A holding brake squeezes its friction disc between a moving armature and a fixed face. Please design the fixed face.

Call the surface that touches the disc zero; your part lies in front of it. The disc's friction ring runs from 43 to 69 mm in diameter and presses with 330 N. It leaves 2.6 N m on your side. Three spacers, 7 mm in diameter, stand against the same surface on a 78 mm circle. M4 screws with heads 4 mm high come through you into them from the front. A toothed hub, 39 mm across, turns in the middle. The motor's potted winding begins 9.2 mm in front of zero, and the housing is 114 mm inside.

The brake is dry and enclosed. We need 4,000 a year, and the face must be flat, since the air gap depends on it.

A flat ring does the job. It is laser-cut from S235 plate, which needs no tool, and ground on both faces to give the flatness that the air gap depends on.

Thickness is bounded by the winding: of the 9.2 mm in front of the friction face, the screw heads take 4 mm. A 4 mm plate leaves 1.2 mm between heads and resin.

The bore of 42 mm lies between two neighbours. It clears the 39 mm hub by 1.5 mm a side and still supports the whole friction ring, which begins at 43 mm. The outside is 90 mm, enough to carry the spacers fully, as they reach 85 mm.

Three holes of 4.5 mm on the 78 mm circle take the screws. The torque puts only 2.6 / 0.039 / 3 = 22 N on each, which the clamped joint holds by friction.

CAD program (CadQuery, mm):

```python
"""Brake plate."""

import math
import cadquery as cq

CLEAR = {2: 2.4, 2.5: 2.9, 3: 3.4, 4: 4.5, 5: 5.5, 8: 9}


def polar(radius, angle):
    return radius * math.cos(math.radians(angle)), radius * math.sin(math.radians(angle))


def spaced(count, first=0):
    return [first + 360 / count * k for k in range(count)]


BRAKE_D = 90
BRAKE_PLATE_T = 4
BRAKE_PLATE_BORE = 42
BRAKE_CIRCLE, BRAKE_ANGLES = 78, spaced(3, 30)
BRAKE_SCREWS = [polar(BRAKE_CIRCLE / 2, a) for a in BRAKE_ANGLES]

result = (
    cq.Workplane("XY")
    .circle(BRAKE_D / 2)
    .circle(BRAKE_PLATE_BORE / 2)
    .pushPoints(BRAKE_SCREWS)
    .circle(CLEAR[4] / 2)
    .extrude(BRAKE_PLATE_T)
)
```
